- Rolls a survey drone; moves ±20° on the left wing.
- Datum: hinge line, measured outward from the cut-out's inner end.
- Cut-out: 239 mm long; its wall stands 0.5 mm ahead of the hinge line.
- The surface continues the wing's E205 section. The trailing edge lies 52 mm behind the hinge line at the inner end, 39 mm at the outer.
- Four flexible leaves, 25 x 20 x 0.4 mm, at 22, 87, 152 and 217 mm, bedded half in each side. A 2 x 4 mm steel pin crosses each half, 7 mm from the hinge line, put in from above.
- A 2 mm thick horn is glued in from below at 42.3 mm. Its tab runs from 4.5 to 36 mm behind the hinge line; its hole is 14 mm below.
- Air load at 25 m/s: 0.05 N·m. A stalled servo pulls the horn with 16 N.
- 100 a year, flown outdoors.

Light and stiff in twist: that calls for a closed thin box, and sintered PA12 makes one in a single piece. Skins are 0.8 mm and the nose wall is 1.2 mm.

The nose is a blunt V. It starts 0.5 mm behind the hinge line and falls away at 25° on both faces, so the full 20° of travel stays clear of the wing. At each end 0.8 mm of play is left.

The stalled servo's 16 N is the worst load, so the horn's tab sits in a 2.3 mm slot within a solid rib 4.4 mm wide, which runs from the nose to the trailing edge.

Leaf slots are 0.7 mm wide, for 0.15 mm of epoxy a side. The pins stand in 5 mm posts between the skins, in blind 2.3 mm holes; epoxy that wells up in them shows that the slot is full.

Both ends stay open, and four 4 mm holes pierce the nose, so that air blows the powder out of every cell.

The model, in FreeCAD:

```python
"""Left aileron, drawn as the right one and mirrored.

The result has x forward, y down and z outward from the aircraft's centreline.
The brief's datum, the hinge line at the cut-out's inner end, is at (-153.5, -2.6, 339).
"""

import math
import FreeCAD as App
import Part
from FreeCAD import Vector

SKIN = 0.8
RIB = 1.2
FIT, LEAD_IN = 0.3, 0.4  # play of a printed bore or pocket; chamfer at its mouth
POWDER_HOLE = 4
STATIONS = [0, 1.1, 4, 11, 21.5, 34, 48, 63, 82, 100]
E205 = ((0, 1.6, 3.4, 5.8, 7.6, 8.2, 7.4, 5.5, 2.8, 0), (0, -1.0, -1.7, -2.3, -2.4, -2.2, -1.8, -1.3, -0.7, 0))
EDGE = 1.0  # trailing edges are blunt
ROOT = 120
MIDDLE = 339
OUTER = 578
WING_PLAN = [(ROOT, -14, -223), (OUTER, -60, -186)]
HINGE_GAP = 1.0
END_GAP = 0.8
BEVEL = 25
LEAF = (25, 0.4, 20)  # chord, thickness, span
AILERON_LEAVES = (22, 87, 152, 217)
LEAF_PIN, PIN_PITCH, PIN_POST = (2, 4), 14, 5  # an ISO 2338 pin crosses each half of a leaf, in a post from skin to skin
AILERON_HOLES = (36.5, 50, 120, 185)
HORN_THICK, HORN_BOSS = 2, 3.2
AILERON_HORN, AILERON_HORN_BASE = (-4, -14), 36  # hole from the hinge line; length
ARM_Z = (6.5, 8.3)
AILERON_HINGE = App.Placement(Vector(-153.5, 2.6, MIDDLE), App.Rotation(Vector(0, 1, 0), 1.5))
WING_SERVO_AT = (30, 1, 35)  # from the aileron's hinge


def block(xs, ys, zs):
    return Part.makeBox(*(abs(b - a) for a, b in (xs, ys, zs)), Vector(min(xs), min(ys), min(zs)))


def about(size, centre=0):
    return centre - size / 2, centre + size / 2


def prism(points, start, height):
    """A polygon in x and y, extruded along z."""
    corners = [Vector(x, y, start) for x, y in points]
    return Part.Face(Part.makePolygon(corners + corners[:1])).extrude(Vector(0, 0, height))


def placed(hinge, shapes):
    """Shapes drawn from the hinge line, moved to their place in the wing."""
    return [shape.transformed(hinge.toMatrix()) for shape in shapes]


def glide(xs, ys, x):
    """A smooth curve through the points of a table."""
    rates = [(b - a) / (q - p) for a, b, p, q in zip(ys, ys[1:], xs, xs[1:])]
    slopes = [rates[0], *((p * (c - b) + q * (b - a)) / (c - a) for p, q, a, b, c in zip(rates, rates[1:], xs, xs[1:], xs[2:])), rates[-1]]
    k = min(max(sum(1 for station in xs if station <= x) - 1, 0), len(xs) - 2)
    h = xs[k + 1] - xs[k]
    t = (x - xs[k]) / h
    return (1 - t) ** 2 * ((1 + 2 * t) * ys[k] + t * h * slopes[k]) + t * t * ((3 - 2 * t) * ys[k + 1] + (t - 1) * h * slopes[k + 1])


def inward(curve, x, wall, step=0.01):
    return curve(x) - wall * math.hypot(1, (curve(x + step) - curve(x)) / step)


def edges_at(plan, span):
    (s0, *inner), (s1, *outer) = plan
    return [a + (b - a) * (span - s0) / (s1 - s0) for a, b in zip(inner, outer)]


def aerofoil(foil, lead, trail, wall=0):
    """Points from the upper trailing edge round the nose to the lower one; with a wall, those of the room inside."""
    chord, roots = lead - trail, [math.sqrt(u / 100) for u in STATIONS]
    upper, lower = [lambda d, ys=ys, s=s: glide(roots, ys, math.sqrt(d / chord)) * chord / 100 + s * EDGE / 2 * d / chord for ys, s in zip(foil, (1, -1))]
    first, last = 2 * wall, chord
    while wall and upper(last) - lower(last) < 2 * wall + EDGE:
        last -= 0.05
    back = [first + (last - first) * (1 - math.cos(math.radians(12 * k))) / (1 - math.cos(math.radians(144))) for k in range(13)]
    top = [(lead - d, inward(upper, d, wall)) for d in back]
    low = [(lead - d, inward(lower, d, -wall)) for d in back]
    return top[:0:-1] + [(top[0][0], (top[0][1] + low[0][1]) / 2)] + low[1:]


def ring(points):
    curve = Part.BSplineCurve()
    curve.interpolate(Points=points, Parameters=[float(k) for k in range(len(points))])
    return Part.Wire([curve.toShape(), Part.LineSegment(points[-1], points[0]).toShape()])


def section(foil, plan, span, wall=0):
    return ring([Vector(x, y, span) for x, y in aerofoil(foil, *edges_at(plan, span), wall)])


def panel(foil, plan, start, end, wall=0):
    return Part.makeLoft([section(foil, plan, span, wall) for span in (start, end)], True, True)


def leaves(hinge, spans):
    """Slots for the hinge leaves and their epoxy: flared at the mouth, and open at the back, so that a blade pushes the powder through."""
    chord, thick, span = LEAF
    end, half, mouth = chord / 2 + 1, (thick + FIT) / 2, HINGE_GAP / 2 + LEAD_IN
    outline = [
        (-end, -half), (-mouth, -half), (0, -mouth - half), (mouth, -half), (end, -half),
        (end, half), (mouth, half), (0, mouth + half), (-mouth, half), (-end, half),
    ]
    return placed(hinge, [prism(outline, z - span / 2 - FIT, span + 2 * FIT) for z in spans])


def pin_cylinders(hinge, spans, radius, start, height):
    return placed(hinge, [Part.makeCylinder(radius, height, Vector(x, start, z), Vector(0, 1, 0)) for z in spans for x in about(PIN_PITCH)])


def pin_holes(hinge, spans):
    """Blind, from one skin through the slot; the epoxy that wells up in them shows that the slot is full."""
    return pin_cylinders(hinge, spans, (LEAF_PIN[0] + FIT) / 2, -LEAF_PIN[1] / 2, 12)


def leaf_pads(hinge, spans, wall):
    pads = [block(about(LEAF[0] + FIT), about(LEAF[1] + FIT + 2 * wall), about(LEAF[2] + 2 * FIT + 2 * wall, z)) for z in spans]
    return placed(hinge, pads) + pin_cylinders(hinge, spans, PIN_POST / 2, -12, 24)


def powder_holes(hinge, spans):
    """Through a control surface's nose, so that air blows through every cell."""
    return placed(hinge, [Part.makeCylinder(POWDER_HOLE / 2, 4, Vector(0, 0, z), Vector(-1, 0, 0)) for z in spans])


def bevelled(hinge, wall=0):
    """All behind a control surface's V nose."""
    nose, land = -HINGE_GAP / 2 - wall, 1.1
    back = nose - 12 * math.tan(math.radians(BEVEL))
    outline = [(nose, -land), (nose, land), (back, land + 12), (-80, land + 12), (-80, -land - 12), (back, -land - 12)]
    return placed(hinge, [prism(outline, -20, 320)])[0]


def horn_outline(hole, base, grow=0):
    """A horn's blade with its tab, from the hinge line."""
    centre = Vector(hole[0], hole[1], 0)

    def touch(x, y, side):
        """Where the line from a point touches the boss."""
        dx, dy = x - centre.x, y - centre.y
        angle = math.atan2(dy, dx) + side * math.acos(HORN_BOSS / math.hypot(dx, dy))
        return centre + Vector(HORN_BOSS * math.cos(angle), HORN_BOSS * math.sin(angle), 0)

    front, rear = touch(-4.5, -4, -1), touch(-base, -3.2, 1)
    # the blade's rear edge leaves the tab's lower edge here
    tab_slope = (-4.5 + 3.6) / (base - 4.5)
    blade_slope = (rear.y + 3.2) / (rear.x + base)
    run = (3.6 - 3.2) / (tab_slope - blade_slope)
    points = [
        front,
        Vector(-4.5, -4, 0),
        Vector(-4.5, -1.2, 0),
        Vector(-base, -1.2 - base / 50, 0),
        Vector(-base, -3.6, 0),
        Vector(-base + run, -3.6 + tab_slope * run, 0),
        rear,
    ]
    boss = Part.Arc(rear, centre - Vector(0, HORN_BOSS, 0), front).toShape()
    outline = Part.Face(Part.Wire(Part.makePolygon(points).Edges + [boss]))
    return outline.makeOffset2D(grow) if grow else outline


AILERON_HORN_Z = WING_SERVO_AT[2] + ARM_Z[1] - HORN_THICK / 2


def make_right_aileron():
    start, end = MIDDLE + END_GAP, OUTER - END_GAP
    aileron = panel(E205, WING_PLAN, start, end).common(bevelled(AILERON_HINGE))

    # open at both ends for the powder
    room = panel(E205, WING_PLAN, start - 1, end + 1, SKIN).common(bevelled(AILERON_HINGE, RIB))
    horn_pad = block((-60, 0), (-9, 9), about(HORN_THICK + 2 * RIB, AILERON_HORN_Z))
    room = room.cut(leaf_pads(AILERON_HINGE, AILERON_LEAVES, SKIN) + placed(AILERON_HINGE, [horn_pad]))
    aileron = aileron.cut(room.removeSplitter()).removeSplitter()

    aileron = aileron.cut(leaves(AILERON_HINGE, AILERON_LEAVES) + pin_holes(AILERON_HINGE, AILERON_LEAVES) + powder_holes(AILERON_HINGE, AILERON_HOLES))

    horn_slot = horn_outline(AILERON_HORN, AILERON_HORN_BASE, 0.1).extrude(Vector(0, 0, HORN_THICK + FIT))
    horn_slot.translate(Vector(0, 0, AILERON_HORN_Z - (HORN_THICK + FIT) / 2))
    return aileron.cut(placed(AILERON_HINGE, [horn_slot])).removeSplitter()


part = make_right_aileron()

result = part.mirror(Vector(0, 0, 0), Vector(0, 1, 0))
Part.show(result)
```
